This part carries a 250 g laser scanner on its side at a front corner of a stair-climbing wheelchair, looking outward over the top of a 10 mm side beam. Measured forward from the wheel axle and up from the floor, the scanner's 60 x 60 mm foot is centred at 232 and 432 mm, in the plane of the beam's inner face, with two M3 threads 51 mm apart on a level line; the beam's top edge is at 390. Against that inner face a cross member fills 220 to 260 forward and 342 to 382 up, and the electronics bridge's flange lies below 348, as far forward as 218; a supply lead with its plug's grommet, for a 16 mm hole, must pass through just behind the scanner. Two are needed a year.

The scanner's foot lies in the same plane as the beam's inner face, so a flat plate on that face reaches both with no bend. It is laser-cut from 3 mm 6061, and turned over it serves the other side.

The neighbours shape the outline. The lower tab runs from 177 to 218 forward and starts at 354, so it clears the cross member by 2 and the bridge's flange by 6. Above 394 the plate steps forward to 263, over the cross member, to back the scanner.

- **Tab:** two 6.6 holes for M6 into the beam, set diagonally, so the plate can't turn.
- **Scanner:** two 3.4 holes 51 apart, at 432.
- **Lead:** a 16 mm hole at 191 and 404, above the beam's edge.

A jolt of 5 g on 250 g, with its weight 43 out, gives 12.3 x 43 = 530 N mm. On the 41 mm tab that is 530 / 61 = 9 N/mm², so 3 mm is ample.

CAD program (FreeCAD, mm):

```python
"""Scanner plate."""

import FreeCAD as App
import Part
from FreeCAD import Vector
from math import sin, tan

SIDES = (-1, 1)
CLEAR = {3: 3.4, 4: 4.5, 5: 5.5, 6: 6.6, 8: 9, 10: 11}
SCANNER_HOLES = 25.5
SIDE_SCANNER = (232, 432)
SCANNER_PLATE_T, SCANNER_LEAD, SCANNER_LEAD_D = 3, (191, 404), 16
SCANNER_PLATE = [(177, 354, 3), (218, 354, 3), (218, 394, 4), (263, 394, 3), (263, 463, 3), (201, 463, 3), (201, 420, 4), (177, 420, 3)]
SCANNER_PLATE_SCREWS = [(190, 364), (208, 378)]


def outline(points):
    """The face through (x, y) or (x, y, corner radius)."""
    corners = []
    for k, p in enumerate(points):
        here, before, after = (Vector(q[0], q[1], 0) for q in (p, points[k - 1], points[(k + 1) % len(points)]))
        if len(p) == 2:
            corners.append((here,))
            continue
        a, b = (before - here).normalize(), (after - here).normalize()
        half = a.getAngle(b) / 2
        corners.append((here + a * (p[2] / tan(half)), here + (a + b).normalize() * (p[2] / sin(half) - p[2]), here + b * (p[2] / tan(half))))
    edges = []
    for corner, following in zip(corners, corners[1:] + corners[:1]):
        if len(corner) == 3:
            edges.append(Part.Arc(*corner).toShape())
        if (corner[-1] - following[0]).Length > 1e-6:
            edges.append(Part.LineSegment(corner[-1], following[0]).toShape())
    return Part.Face(Part.Wire(edges))


SIDE_SCANNER_SCREWS = [(SIDE_SCANNER[0] + s * SCANNER_HOLES, SIDE_SCANNER[1]) for s in SIDES]

piece = outline(SCANNER_PLATE).extrude(Vector(0, 0, SCANNER_PLATE_T))
for d, points in ((CLEAR[6], SCANNER_PLATE_SCREWS), (CLEAR[3], SIDE_SCANNER_SCREWS), (SCANNER_LEAD_D, [SCANNER_LEAD])):
    for x, y in points:
        piece = piece.cut(Part.makeCylinder(d / 2, SCANNER_PLATE_T + 2, Vector(x, y, -1)))

result = piece
Part.show(result)
```
